While a floor robot cleans, the port through which its station later empties the dust bin must stay shut. A flap does this without a motor. Sizes in mm.
- Window to close: 52 wide, 14 high, in a flat upright wall.
- The flap lies on the wall's outer side, in a recess 58 wide and 22 high. The recess's lower edge is 3 below the window and its upper edge 5 above.
- It may be held only along the strip above the window.
- Cleaning: the fan's suction, up to 4 kPa, pulls it against the window, and it must not be drawn through.
- Emptying: the station sucks from outside and must swing it open; it falls shut again.
- Dust, hair, some damp; one or two openings a day.
- 50,000 a year.

The flap has to be stiff across the window and limp at its upper edge. One thickness of sheet cannot be both, so I press it from EPDM with two: 0.8 mm at the hinge and 2.4 mm in the panel.

With rubber of about 5 MPa stiffness, 4 kPa over the 14 mm span bends the panel by roughly 0.3 mm. A plain 0.8 mm sheet would bend 27 times as far, since stiffness goes with the cube of thickness, and would be sucked in.

The flap is 56 × 21.4 mm and overlaps the window by 2 mm at each side and by nearly 3 mm below. The top 3 mm stay thin, for the glued edge and the hinge. The face toward the wall is flat, and all the extra thickness stands outward, where its edges taper by 3 degrees to leave the mould.

CAD program (CadQuery, mm):

```python
"""Port flap. A stiff panel, which the fan's 4 kPa bend 0.3 into its window, on a thin hinge; it hangs along +Y from its glued edge."""

import cadquery as cq

PORT = (-29, 29, 33, 55)
PORT_SEAT, PORT_FLAP = (-26, 26, 36, 50), (56, 21.4, 2.4)  # the window behind the flap; the flap's width, height and thickness


def rect(x0, x1, y0, y1, r):
    return cq.Sketch().push([((x0 + x1) / 2, (y0 + y1) / 2)]).rect(x1 - x0, y1 - y0).reset().vertices().fillet(r).reset()


width, height, thick = PORT_FLAP
hinge = cq.Workplane("XY").placeSketch(rect(-width / 2, width / 2, 0, height, 1.5)).extrude(0.8)
panel = (
    cq.Workplane("XY", origin=(0, 0, 0.8))
    .placeSketch(rect(-width / 2, width / 2, PORT[3] - PORT_SEAT[3] - 2, height, 1.5))
    .extrude(thick - 0.8, taper=3)
)

result = hinge.union(panel)
```
